A truck's touch display needs a front frame that hides its edges and protects them from knocks.

- The frame goes over a steel channel, 277 mm wide and 250 mm high. Its middle is the datum.
- The channel's flanks have M4 threads, 70 mm below and 95 mm above the middle. Depths are measured forward from this line of screws.
- The display is 246 × 200 mm, centred 10 mm above the datum. Its glass is 32 mm forward.
- The picture is 211 × 158 mm, in the middle of the display, and must be seen and touched right to its edge.
- The channel's back is 17 mm behind the screws. From it a foot, 180 mm wide and 4 mm thick, runs down behind the frame.
- People touch the frame daily.
- The frame must come off forward, to give access to the display. 300 a year.

A shallow tray does this job: one face with a window and four walls that reach back over the channel. Folded from 1.5 mm DC01 it is stiff enough, and a sheet this thin takes tight bends.

Outside it is 281 × 254 mm, so the inside, 278 × 251 mm, leaves half a millimetre round the channel on all four sides. An inside exactly as wide as the channel, 277 mm, would be too tight: tray and channel are both painted, and four coats of some 0.07 mm alone need 0.3 mm. The walls are 46 mm deep. The face then lies half a millimetre in front of the glass, and the rear edge ends 5 mm short of the channel's back, 1 mm clear of its foot.

The window is 222 × 176 mm, 10 mm above the middle. It leaves more than 5 mm round the picture and still covers 12 mm of the display's rim. Four 4.5 mm holes in the side walls take the screws, so the tray pulls off forward.

The walls stop short of the corners, which stay open and need no weld. Cut edges are brushed to 0.3 mm.

CAD program (CadQuery, mm):

```python
"""Screen bezel. A folded tray with its front face on z = 0; y points up and z to the rear.

SCREEN_X and SCREEN_SCREW_X are places along the truck; their difference puts the screws at z = 34.
"""

import cadquery as cq

CLEAR = {4: 4.5, 5: 5.5, 6: 6.6, 8: 9, 10: 11}  # ISO 273 clearance holes
EDGE_BREAK = 0.3  # on the cut edges that a hand meets
SCREEN = (281, 254, 46)  # inside, it clears the channel by 0.5 all round, before paint
SCREEN_X = -232
BEZEL_T = 1.5
SCREEN_WINDOW = (222, 176)
DISPLAY_RISE = 10
SCREEN_SCREW_X, SCREEN_SCREW_Z = -198, (-70, 95)

(wide, high, deep), t = SCREEN, BEZEL_T


def folded(plane, span, length):
    """A sheet bent up at both sides; the inner radius is t."""
    side, bend = span / 2, span / 2 - 2 * t
    return (
        cq.Workplane(plane)
        .moveTo(side, deep)
        .lineTo(side, 2 * t)
        .tangentArcPoint((bend, 0), relative=False)
        .lineTo(-bend, 0)
        .tangentArcPoint((-side, 2 * t), relative=False)
        .lineTo(-side, deep)
        .lineTo(-side + t, deep)
        .lineTo(-side + t, 2 * t)
        .tangentArcPoint((-bend, t), relative=False)
        .lineTo(bend, t)
        .tangentArcPoint((side - t, 2 * t), relative=False)
        .lineTo(side - t, deep)
        .close()
        .extrude(length / 2 - 2.5 * t, both=True)
    )


def is_cut_edge(edge):
    """True on the sheet's outline and window, not across its thickness or along its bends."""
    across = abs(edge.Length() - t) < 0.01
    along_bend = edge.Length() > SCREEN_WINDOW[0] and edge.Center().z < deep / 2
    return not across and not along_bend


window = (
    cq.Workplane("XY")
    .center(0, DISPLAY_RISE)
    .rect(*SCREEN_WINDOW)
    .extrude(t)
    .edges("|Z")
    .fillet(3)
)
screw_holes = (
    cq.Workplane("YZ", origin=(-wide / 2, 0, 0))
    .pushPoints([(v, SCREEN_SCREW_X - SCREEN_X) for v in SCREEN_SCREW_Z])
    .circle(CLEAR[4] / 2)
    .extrude(wide)
)

bezel = folded("XZ", wide, high).union(folded("YZ", high, wide)).cut(window)
bezel = bezel.edges().filter(is_cut_edge).chamfer(EDGE_BREAK)

# The screw holes keep their sharp edges
result = bezel.cut(screw_holes)
```
